A camera ball tilts inside a yoke. A motor in one yoke leg carries it on its own bearings; this part sits in the other leg, leads the cables into the ball and catches it in a knock. The outer face of that leg is the datum. The leg is 2.28 mm thick with a 9.2 mm hole, and has two tapped M2 holes on a 15 mm circle. The ball's frame, also 2.28 mm thick, begins 7.3 mm inward of the datum and has a 10.6 mm hole on the same axis. Three 4.8 mm holes for a screwdriver, on an 11 mm circle, break into that hole. Finished cable plugs up to 6.5 mm across must pass, after which a split grommet for a 7 mm hole is pushed in. In normal use nothing may touch the turning frame. A 15 g landing brings 12 N. It works outdoors, and 1,500 are needed a year.

Cables rub here and the frame touches now and then, so I want a smooth, slippery material without sharp edges. Acetal turned from bar gives that and needs no lubricant.

The bore is 7 mm, which passes the 6.5 mm plugs and grips the grommet. Outside, the tube is 9 mm: it fits the leg's hole with 0.1 mm all round and leaves 0.8 mm to the frame, so in normal use they do not touch. It is 10.1 mm long and ends 0.5 mm beyond the frame's inner face, so cables inside it cannot reach the metal edge. Beyond it a slack cable still can, as the screwdriver holes widen the gap round the tube to 3.4 mm: the edges of the frame's hole must be chamfered by 0.3 mm before the frame is made. The model below shows only this part and lacks that chamfer.

In a knock 12 N act about 8.4 mm from the flange, which alone holds the tube, as the leg's hole clears it. That is 101 N mm over a section modulus of 45 mm³, or 2.2 MPa, so the 1 mm wall is enough. A flange 20 mm in diameter and 1.75 mm thick takes two M2 screws. The bore's mouth is flared by 0.5 mm, to spare the cables where they turn in. Its inner end is rounded by 0.4 mm, because there the cables bend and rub whenever the ball tilts, and a square edge would chafe them. Beside the 0.3 mm chamfer outside, this leaves 0.3 mm of the wall's end flat.

The part in CadQuery (millimetres):

```python
"""Tilt pivot. Leads the cables and their plugs into the ball."""

import cadquery as cq

PLATE = 2.28
M2_CLEAR = 2.2
YOKE_HALF = 26
FRAME_LEFT = -21
PIVOT_FLANGE, PIVOT_D, PIVOT_BORE, PIVOT_PCD, PIVOT_FLARE, FLANGE_T = 20, 9, 7, 15, 0.5, 1.75
PIVOT_ROUND = 0.4  # at the bore's inner end, where the cables bend as the ball tilts


def turned(profile):
    """A solid of revolution about z from (radius, z) points."""
    return cq.Workplane("XZ").polyline(profile).close().revolve(360, (0, 0, 0), (0, 1, 0))


PIVOT_L = YOKE_HALF + FRAME_LEFT + 2 * PLATE + 0.5
PIVOT_OUTSIDE = [(PIVOT_D / 2 - 0.3, PIVOT_L), (PIVOT_D / 2, PIVOT_L - 0.3), (PIVOT_D / 2, 0), (PIVOT_FLANGE / 2, 0), (PIVOT_FLANGE / 2, -FLANGE_T)]

pivot = (
    turned([*PIVOT_OUTSIDE, (PIVOT_BORE / 2 + PIVOT_FLARE, -FLANGE_T), (PIVOT_BORE / 2, PIVOT_FLARE - FLANGE_T), (PIVOT_BORE / 2, PIVOT_L)])
    .copyWorkplane(cq.Workplane("XY"))
    .polarArray(PIVOT_PCD / 2, 0, 360, 2)
    .hole(M2_CLEAR, 2 * FLANGE_T)
    .faces(">Z")
    .edges(cq.selectors.RadiusNthSelector(0))
    .fillet(PIVOT_ROUND)
)

result = pivot
```
